For the telescopic forearm of an inspection robot I need the member that slides out with the sensor head.

Stations are measured from the elbow, arm closed. The fixed square tube is 31 mm inside and ends at 435. A plastic bush at its mouth, from 354 to 437, needs at least 2.5 mm of wall all round. Your part runs from a driven carriage at 104 to the head's flange at 446, and travels 250 mm outward. A 10 mm lead screw reaches into it from behind. Carriage and head have plugs made to suit your inside; the carriage's is glued in, and the head's is held by M3 screws from all four sides, 5 mm from the end.

Head and payload weigh 1.5 kg, about 0.4 m beyond the mouth when open. It must not turn. Dusty; two a year.

A square section keeps the head from turning without a key. Stock tube of 25 mm leaves 3 mm each side inside the fixed tube, enough for the bush and its clearances. Walls of 2 mm leave 21 mm inside, so the lead screw passes freely.

Strength is no issue. The head's 14.7 N at 0.4 m gives 5.9 N m, and about 5 MPa in the tube. Stiffness counts for the camera: the tube bends by 14.7 × 400³ / (3 × 69,000 × 16,300) = 0.28 mm, which is acceptable. A smaller tube would save little and leave less room for the screw.

6063-T6 is the usual alloy for such profiles and has a smooth surface for the bush. The tube is sawn to 342 mm, from carriage to flange. Four 3.4 mm holes, one in each face and 5 mm from the front end, take the head's screws.

CAD program (build123d, mm):

```python
"""Inner tube."""

from functools import cache
from build123d import *

TUBE_R = 4.5
INNER_TUBE = (25, 2, 104, 446)
WRIST_SCREW_Z = 441
CLEARANCE = {3: 3.4, 4: 4.5, 5: 5.5, 6: 6.6, 8: 9}  # ISO 273
X = Vector(1, 0, 0)
Y = Vector(0, 1, 0)
ON_BASE = (Align.CENTER, Align.CENTER, Align.MIN)


def drill(mouths, way, diameter, depth, sink=None):
    """Holes from each mouth along way; sink is the diameter of a 90 degree countersink."""
    with Locations(*[Plane(origin=mouth, z_dir=way).location for mouth in mouths]):
        Cylinder(diameter / 2, depth, align=ON_BASE, mode=Mode.SUBTRACT)
        if sink:
            Cone(sink / 2, diameter / 2, (sink - diameter) / 2, align=ON_BASE, mode=Mode.SUBTRACT)


def square_tube(tube, radius=TUBE_R):
    side, wall, start, end = tube
    with BuildPart() as part:
        with BuildSketch(Plane.XY.offset(start)):
            RectangleRounded(side, side, radius)
            if radius > wall:
                RectangleRounded(side - 2 * wall, side - 2 * wall, radius - wall, mode=Mode.SUBTRACT)
            else:
                Rectangle(side - 2 * wall, side - 2 * wall, mode=Mode.SUBTRACT)
        extrude(amount=end - start)
    return part.part


def cross_holes(tube, heights, way, diameter):
    drill([Vector(0, 0, z) - way * tube[0] / 2 for z in heights], way, diameter, tube[0])


@cache
def make_inner_tube():
    with BuildPart() as tube:
        add(square_tube(INNER_TUBE, 2))
        for way in (X, Y):
            cross_holes(INNER_TUBE, [WRIST_SCREW_Z], way, CLEARANCE[3])
    return tube.part


result = make_inner_tube()
```
